A servo motor hangs under a strain wave reducer, and one part has to join them on a common axis. Datum is the motor's face. The motor has a 50 mm pilot, 3 high, and a 60 square flange, 7 thick, with four holes for M5 on a 70 circle. Its 30 long shaft carries the reducer's wave generator, 44 across, which lies 16 to 33 beyond the datum and must run wholly inside the reducer. The reducer has a 107 flange with a 67 spigot, 4 high, round its mouth, and eight holes for M5 on a 96 circle. The motor weighs 1.7 kg and gives 1.27 N m. Twenty-four a year, for a clean room at 20 to 25 °C.

The load is slight; what counts is that both pilots share one axis. So this is a turned ring of aluminium 6061-T6 with both seats bored in one chucking: 50 for the motor, and 67, 4.5 deep, for the reducer's spigot. The holes follow on the mill, and the ring is anodised.

The thickness of 20 is settled from two sides. The spigot's mouth then lies 16 from the motor, just where the generator begins. And the motor's blind M5 holes, drilled 13 deep, still leave 2.5 before the spigot's recess.

Outside it matches the reducer's 107. Eight clearance holes on the 96 circle let the reducer's own long screws pass through the ring, so one set of screws holds both. They are turned 22.5° from the motor's axes. The motor's M5×16 screws take hold over 9 mm.

The part in CadQuery (millimetres):

```python
"""Motor adapter."""

import math
import cadquery as cq

PITCH = {3: 0.5, 4: 0.7, 5: 0.8, 6: 1, 8: 1.25}
TAP_DRILL = {3: 2.5, 4: 3.3, 5: 4.2, 6: 5, 8: 6.8}
CLEARANCE = {3: 3.4, 4: 4.5, 5: 5.5, 6: 6.6, 8: 9}

TURN_REDUCER_D = 107
TURN_REDUCER_SPIGOT = 67
ADAPTER_T = 20
MOTOR_PILOT = 50
MOTOR_FLANGE = 7


def make_motor_adapter():
    d, length = 5, 16
    thread = length + math.ceil(1.5 * PITCH[d])
    drilled = thread + math.ceil(2 * PITCH[d])
    return (
        cq.Workplane("XY")
        .circle(TURN_REDUCER_D / 2)
        .circle(MOTOR_PILOT / 2)
        .extrude(ADAPTER_T)
        .faces(">Z")
        .workplane()
        .circle(TURN_REDUCER_SPIGOT / 2)
        .cutBlind(-4.5)
        .faces("<Z or >Z")
        .edges()
        .chamfer(0.5)
        # Clearance holes for the reducer's screws
        .faces("<Z")
        .workplane()
        .polarArray(96 / 2, 22.5, 360, 8)
        .hole(CLEARANCE[d])
        # Blind tapped holes for the motor's screws, with the tap drill's run-on
        .faces("<Z")
        .workplane()
        .polarArray(70 / 2, 45, 360, 4)
        .cboreHole(TAP_DRILL[d], d, thread - MOTOR_FLANGE, depth=drilled - MOTOR_FLANGE)
    )


result = make_motor_adapter()
```
